A post hangs from a rail near the rail's end, and the corner between them needs stiffening. There are two such corners on each leg exerciser, so plan for 4,000 a year.

Use as datum the point where the post's centreline meets the rail's underside. Rail and post are both 25 mm square aluminium tube with 2 mm corner radii, flush at the sides. The rail ends 16 mm beyond the post's centreline. On the other side, toward the knee, a snap button that a finger must reach stands out of the rail's underside, its middle 54 mm away, and the next fitting on the rail begins 102 mm away.

The post has a pivot 198.5 mm below the datum, and ends 10.5 mm below that. At the pivot it is pushed along the rail, either way, with up to 320 N. Patients and carers can touch the corner, so leave no sharp points.

The moment at the corner is 320 N x 198.5 mm = 64 N m, and it can act either way, so I don't want it carried by the butt weld alone. A saddle folded from 2 mm 5052 sheet sits over the rail and runs down both sides of the post.

Its inside width is 25 mm and its inside bend radius 2 mm, so it fits the tube's corners. Each cheek is 57 mm long at the rail. The two cheeks alone have a section modulus of about 2,170 mm³, which gives 29 MPa.

The cheeks reach 37.5 mm below the rail. Their knee-side edge slopes from 41 mm ahead of the post's centreline to 10 mm, so stiffness fades out along the joint. The cheeks' three lower corners are rounded to 3 mm. A 4 mm hole in each cheek takes the welding jig's pin.

CAD program (build123d, mm):

```python
"""Gusset. The origin is the knee's pivot: x runs along the rail, away from the knee, and z from the post up to the rail.
The brief's datum is at x = 374, z = 15.5."""

import math
from build123d import *

TUBE = 25
WELD_LAND = 3  # the rail begins this far from the knee's fitting, clear of a weld bead there
BRACKET_T = 2
BRACKET_R = 2
CALF_RISE = 28
KNEE_STUB_X = (10, 41)
CALF_RAIL_X = (KNEE_STUB_X[1] + WELD_LAND, 390)
UPRIGHT_X = 374
GUSSET_X, GUSSET_DEEP, GUSSET_HOLE_D, GUSSET_HOLE_Z = 333, 22, 4, -16


def sin(degrees):
    return math.sin(math.radians(degrees))


def cos(degrees):
    return math.cos(math.radians(degrees))


def outline(*corners):
    """A polygon whose corners are (x, y) or (x, y, radius)."""
    with BuildSketch() as sketch:
        Polygon(*[corner[:2] for corner in corners], align=None)
        for x, y, *radius in corners:
            if radius:
                fillet(sketch.vertices().sort_by_distance((x, y, 0))[0], radius[0])
    return sketch.sketch


def bent(t, *steps, both=True):
    """Section of a sheet that starts along +x with its underside on y = 0; both: and the same toward -x.
    A step is a flat length, or (angle, inside radius) of a bend; positive angles bend up."""
    point, heading, under, over = Vector(0, 0), 0, [], []
    across = lambda angle: Vector(-sin(angle), cos(angle))
    for step in steps:
        if isinstance(step, tuple):
            angle, radius = step
            reach = radius + t if angle > 0 else -radius
            centre, turns = point + across(heading) * reach, (heading, heading + angle / 2, heading + angle)
            under.append([centre - across(turn) * reach for turn in turns])
            over.append([centre - across(turn) * (reach - t) for turn in turns])
            heading += angle
        else:
            under.append([point, point + Vector(cos(heading), sin(heading)) * step])
            over.append([end + across(heading) * t for end in under[-1]])
        point = under[-1][-1]
    with BuildSketch() as sketch:
        with BuildLine():
            for points in [*under, *over, [under[0][0], over[0][0]], [under[-1][-1], over[-1][-1]]]:
                Line(*points) if len(points) == 2 else ThreePointArc(*points)
        make_face()
        if both:
            mirror(about=Plane.YZ)
    return sketch.sketch


def saddle(inside, t, radius, leg):
    """Section of a U that opens downward, with the underside of its web on y = 0."""
    return bent(t, inside / 2 - radius, (-90, radius), leg - radius)


def across_x(x, z=0):
    """The plane of a section: its x is the product's y, and it is extruded along x."""
    return Plane((x, 0, z), x_dir=(0, 1, 0), z_dir=(1, 0, 0))


def at(x, y, z, way=(0, 0, 1), x_dir=None):
    """A place whose own z axis points the given way."""
    return Plane((x, y, z), x_dir=x_dir, z_dir=way).location


top, low = CALF_RISE + TUBE / 2, CALF_RISE - TUBE / 2
side = outline((GUSSET_X, top + 5), (GUSSET_X, low, 3), (UPRIGHT_X - 10, -GUSSET_DEEP, 3), (CALF_RAIL_X[1], -GUSSET_DEEP, 3), (CALF_RAIL_X[1], top + 5))
with BuildPart() as gusset:
    extrude(across_x(GUSSET_X, top) * saddle(TUBE, BRACKET_T, BRACKET_R, top + GUSSET_DEEP), CALF_RAIL_X[1] - GUSSET_X)
    extrude(Plane.XZ * side, TUBE, both=True, mode=Mode.INTERSECT)
    with Locations(at(UPRIGHT_X, TUBE, GUSSET_HOLE_Z, (0, 1, 0))):
        Hole(GUSSET_HOLE_D / 2)  # for the welding jig's pins

result = gusset.part
```
